Close the magnetic path of a mains noise choke with two equal pieces, bonded end to end. That is 200,000 pieces a year.

Origin: the joint plane, on the axis of the coil carrier's bore. The bore is 5.2 mm wide and 3.4 mm high with 0.5 mm corner radii. On each side of the joint the carrier's cheeks end at x = 5.8, and they rise to z = 6.85. Beyond them, bars for the solder pins lie below z = -4.7.

Live and neutral each have 42 turns on the carrier. Their load currents flow in opposite directions and cancel in the core; only noise magnetises it. We want about 5 mH per coil, so the path should have as little air in it as possible.

The load currents cancel, so this core needs no gap and can be small. High inductance from 42 turns needs a permeable material: MnZn ferrite. The path is about 45 mm long, so 5 mH takes an effective permeability of 5 mH × 45 mm / (µ0 × 42² × 16 mm²) = 6,300. Power ferrite, at about 2,300, would stop at 1.8 mH. The core needs a choke grade of 10,000, which gives 7.9 mH with no air in the path and 5 mH with 2.6 µm, or 1.3 µm a joint. That is very little, and such grades vary by some 30%. Whether it reaches 5 mH must be measured.

Each piece is a U, 9.2 mm long. One leg enters the bore and the other passes outside the coils. Legs and cross-piece are all 3.2 × 5 mm, so the path has the same 16 mm² section throughout. The 5.5 mm window puts the outer leg 0.25 mm above the cheeks, and its 6 mm depth clears their ends by 0.2 mm.

The U is pressed flat, across its 5 mm thickness, and fired. Then the leg ends are ground and lapped so that the halves meet closely. The glue goes round the outer legs' joint, not between the faces, where it would act as air.

Edges have 0.2 mm chamfers. Without them the leg's square corners would strike the bore's 0.5 mm radii, since there is only 0.1 mm of play a side.

The part in OpenSCAD (millimetres):

```openscad
// Choke core. A U core, drawn as ground: the legs end at x = 0. For the fired blank, set stock to what grinding takes off.

$fn = 96;

u_l = 9.2;
u_t = 5;
u_leg = 3.2;
u_window = 5.5;
u_chamfer = 0.2;
stock = 0;

u_h = u_window + 2 * u_leg;
r_outer = 1;
r_window = 0.3;
eps = 0.01;

// Hull of the children, set at the corner centres of an l x w rectangle
module rounded(l, w, r) {
    hull()
        for (x = [-1, 1], y = [-1, 1])
            translate([x * (l / 2 - r), y * (w / 2 - r), 0])
                children();
}

module body() {
    rounded(2 * u_l, u_h, r_outer) {
        cylinder(h = u_t - 2 * u_chamfer, r = r_outer, center = true);
        cylinder(h = u_t, r = r_outer - u_chamfer, center = true);
    }
}

module window() {
    l = 2 * (u_l - u_leg);

    rounded(l, u_window, r_window)
        cylinder(h = u_t + 2 * eps, r = r_window, center = true);

    // Chamfers at both faces
    for (side = [0, 1])
        mirror([0, 0, side])
            translate([0, 0, u_t / 2 - u_chamfer])
                rounded(l, u_window, r_window)
                    cylinder(h = u_chamfer + eps, r1 = r_window,
                             r2 = r_window + u_chamfer + eps);
}

module core() {
    translate([0, 0, (u_leg + u_window) / 2])
        rotate([90, 0, 0])
            intersection() {
                difference() {
                    body();
                    window();
                }
                // Keep the side from the leg ends on
                translate([u_l - stock, 0, 0])
                    cube([2 * u_l, 2 * u_h, 2 * u_t], center = true);
            }
}

core();
```
